- The hollow motor shaft of a robot joint, turning at 3000 rpm. It drives a strain wave gear in front and carries a brake disc and a magnet ring behind.
- Positions run rearward from the rear face of the front bearing (0).
- Front bearing 15 × 24 × 5 at −5 to 0; rear one, the same size, at 19.2 to 24.2. The inner rings are about 17.9 mm across at their faces.
- Seal sleeve, 15 mm bore: −9.3 to −5. Wave generator, 14 mm bore with a flat 6.5 mm from the axis: −16.3 to −9.3. A seal lies ahead of −16.8.
- A still ring, 21 mm bore and 35 mm outside, fills 0 to 2.
- Motor's magnet ring, 40 mm bore: 1.2 to 17.2.
- Brake disc, same bore and flat as the wave generator, free to slide: 26.2 to 31.7.
- Encoder magnet, 12.7 mm bore: 37.7 to 41.7. A circuit board lies at 44.7.
- A 9 mm tube, turning at 30 rpm at most, runs through the middle.
- Loads: 2.1 N m for 10 s, 107 N of thrust either way.
- Needed: 1600 a year.

Every seat is round about one axis, so the shaft is turned, and two flats are milled. 42CrMo4 stands up to the brake disc rubbing along its flat.

An 11 mm bore leaves 1 mm all round the tube. Where torque passes, the thinnest wall is at the flats, 0.96 mm. There 2.1 N m gives 2100 / (2 × 122 × 0.96) = 9 MPa of shear.

The journals are 15.01 mm for a light press. Collars of 17.6 mm stop the inner rings without touching anything outside them; thrust presses the front one with 107 / 66 = 1.6 MPa.

The motor hub is 39.94 mm across, which leaves a bonding gap in the magnet ring. It starts at 3, behind the still ring, and is shorter than the magnet ring, which overhangs it.

From the hub the diameters step down both ways: 17.6, 15.01, 13.96, and 12.66 at the encoder. Each part slides over the seats ahead of its own, and the encoder magnet stops against a shoulder, with its rear face 3 mm short of the board.

The model, in CadQuery:

```python
"""Large rotor shaft. z points forward, and its 0 is the joint's output face: the brief's 0 lies at z = -53.6."""

import math
import cadquery as cq

roller_w = 12
gear_w = 7.5
cup = 21.3
stack_at, stack, winding = 10.5, 15, 5
rotor_bore = 40
SLIP = 0.06  # off each spigot that is pushed in by hand
FLANGE_T = 4
CAN_FLOOR = 3
CAN_BOSS = 6.5
SHIELD_WEB = 0.8
RETAINER_T = 2
BALL_ID = 15
BALL_W = 5
SEAL_W = 3
SHAFT_END, SHAFT_BORE, SHAFT_FLAT, BOND = 14, 11, 6.5, 0.04  # flats drive the bonded wave generator and the brake disc, which floats along its flat
ENCODER_BORE = 12.7
ENCODER_H = 4
ENCODER_GAP = 3
SPACER_H = 19


def corners(profile):
    """A profile of (radius, z) with its chamfers, given as a third number, worked out."""
    out = []
    for before, (r, z, *cut), after in zip(profile[-1:] + profile, profile, profile[1:] + profile):
        for other in (before, after) if cut else ():
            share = cut[0] / math.hypot(other[0] - r, other[1] - z)
            out.append((r + (other[0] - r) * share, z + (other[1] - z) * share))
        out += [] if cut else [(r, z)]
    return out


# How far each station lies behind the output face.
z_roller = FLANGE_T + roller_w
z_gear = z_roller + cup
z_plate = z_gear + gear_w
z_collar = z_plate + SEAL_W + SHIELD_WEB + BALL_W
z_hub = z_collar + RETAINER_T + 1
z_stack = z_plate + stack_at
z_stack_end = z_stack + stack
z_floor = z_stack_end + winding + 1
z_rear = z_floor + CAN_FLOOR
z_boss = z_rear - CAN_BOSS
z_board = z_rear + SPACER_H

end, journal, hub, collar = (SHAFT_END - BOND) / 2, BALL_ID / 2 + 0.005, (rotor_bore - SLIP) / 2, 8.8
stub, tip, front, rear = (ENCODER_BORE - BOND) / 2, ENCODER_GAP - z_board, -z_plate, 0.5 - z_rear
rotor_shaft_profile = [
    (SHAFT_BORE / 2, -z_gear), (end, -z_gear, 0.4), (end, front), (journal, front, 0.2), (journal, -z_collar), (collar, -z_collar),
    (collar, -z_hub), (hub, -z_hub, 0.5), (hub, -z_stack_end, 0.5), (collar, -z_stack_end), (collar, -z_boss), (journal, -z_boss),
    (journal, rear, 0.2), (end, rear), (end, tip + ENCODER_H, 0.2), (stub, tip + ENCODER_H), (stub, tip, 0.3), (SHAFT_BORE / 2, tip),
]

# From each shoulder to the end of its seat. The wave generator stops on the seal's sleeve, short of its shoulder.
shaft_flats = (front, -z_gear), (rear, tip + ENCODER_H)

shaft = cq.Workplane("XZ").polyline(corners(rotor_shaft_profile)).close().revolve(360, (0, 0, 0), (0, 1, 0))
flat = SHAFT_FLAT - BOND
for shoulder, seat_end in shaft_flats:
    shaft = shaft.cut(
        cq.Workplane("XY", origin=(0, 0, shoulder))
        .moveTo((flat + SHAFT_END) / 2, 0)
        .rect(SHAFT_END - flat, 2 * SHAFT_END)
        .extrude(seat_end - shoulder)
    )

result = shaft
```
